In a cap lamp, a foam pad pushes a 90 g pack of cells upward. Something must stop the pack, keep it electrically apart from the control board above, and carry that board.

Datum: middle of the battery box's mouth; x across, y rearward, z up.
- The upper cell, 18.6 mm across, lies along x with its top at z -4.7.
- The board, 68.2 x 19.8 mm, has its underside at z -0.2 and 2.5 mm holes at x ±16, y 6. Its solder pins reach down to z -2.5. The cover clamps its outer 1 mm from above.
- The box is 68.8 x 20.4 mm inside at the mouth, closing in by 1° a side.
- Leads come up at the front at x -30, 0 and 30, and at the rear at x -10.
- It must pass a 3 N push on the switch, and knocks, into the pack.

100,000 a year.

An insulator with this much shape is a moulding, and ABS is stiff and tough enough indoors. I make it a shallow tray.

Its deck is 1.2 mm thick with its underside at z -4.7, so the upper cell stops against it. Six saddles, 10 mm apart, reach 4.5 mm down over the can and keep it from rolling forward or back. The rim rises to z -0.2 and carries the board right under the edge that the cover clamps, so knocks go straight through. The solder pins clear the deck by 1 mm.

Two tapered pegs, about 2.1 mm thick at the board, centre it in its holes. Four notches, 4 mm wide and open to the edge, let the leads be laid in sideways, not threaded.

The tray is 67.6 mm long, which leaves about 0.5 mm at each end for the gate's stub. Every wall has draft, and the mould parts under the deck.

CAD program (CadQuery, mm):

```python
"""Cell retainer. An insulating tray: its deck and saddles stop the pack, and its rim carries the board under the cover's lip."""

import cadquery as cq

DRAFT = 1
CELL_D = 18.6
DECK_Z, DECK_T = -4.7, 1.2  # the retainer's deck lies between the pack and the board
SADDLES, SADDLE_PITCH, SADDLE_H = 6, 10, 4.5
WIRE_WAYS, WAY_W = [(-30, -1), (0, -1), (30, -1), (-10, 1)], 4  # notches in the retainer: x, and front or rear
CELL_Z = [DECK_Z - 1.5 * CELL_D, DECK_Z - CELL_D / 2]  # the pad lifts the pack off the floor, and presses pack, retainer and board against the cover
BOARD_W, BOARD_D, BOARD_T, BOARD_ROUND, BOARD_Z = 68.2, 19.8, 1.2, 1.5, -0.2
BOARD_TOP = BOARD_Z + BOARD_T
RETAINER_W = BOARD_W - 0.6  # its ends stand 0.5 clear of the box, for the gate's stub
PEGS = [(-16, 6), (16, 6)]
PEG_D = 2.2


def rounded_block(width, depth, radius, z, height, taper):
    """A drafted block with rounded corners, standing on z."""
    profile = cq.Sketch().rect(width, depth).vertices().fillet(radius)
    return cq.Workplane("XY", origin=(0, 0, z)).placeSketch(profile).extrude(height, taper=taper)


saddles = (
    cq.Workplane("XY", origin=(0, 0, DECK_Z))
    .rarray(SADDLE_PITCH, 1, SADDLES, 1)
    .rect(DECK_T, BOARD_D)
    .extrude(-SADDLE_H, taper=DRAFT)
)
cells = (
    cq.Workplane("YZ", origin=(0, 0, CELL_Z[1] + 0.1))
    .circle(CELL_D / 2 + 0.1)
    .extrude(BOARD_W / 2, both=True)
)
tray = saddles.cut(cells)

tray = tray.union(rounded_block(RETAINER_W, BOARD_D, BOARD_ROUND, DECK_Z, BOARD_Z - DECK_Z, DRAFT))
tray = tray.cut(
    rounded_block(
        RETAINER_W - 2 * DECK_T - 0.2,
        BOARD_D - 2 * DECK_T - 0.2,
        0.5,
        DECK_Z + DECK_T,
        BOARD_Z - DECK_Z,
        -DRAFT,
    )
)

way = rounded_block(WAY_W, 1.5 * WAY_W, 1, DECK_Z, BOARD_Z - DECK_Z, -DRAFT)
for x, side in WIRE_WAYS:
    tray = tray.cut(way.translate((x, side * BOARD_D / 2, 0)))

pegs = (
    cq.Workplane("XY", origin=(0, 0, DECK_Z))
    .pushPoints(PEGS)
    .circle(PEG_D / 2 + 0.05)
    .extrude(BOARD_TOP + 1 - DECK_Z, taper=DRAFT)
)

result = tray.union(pegs)
```
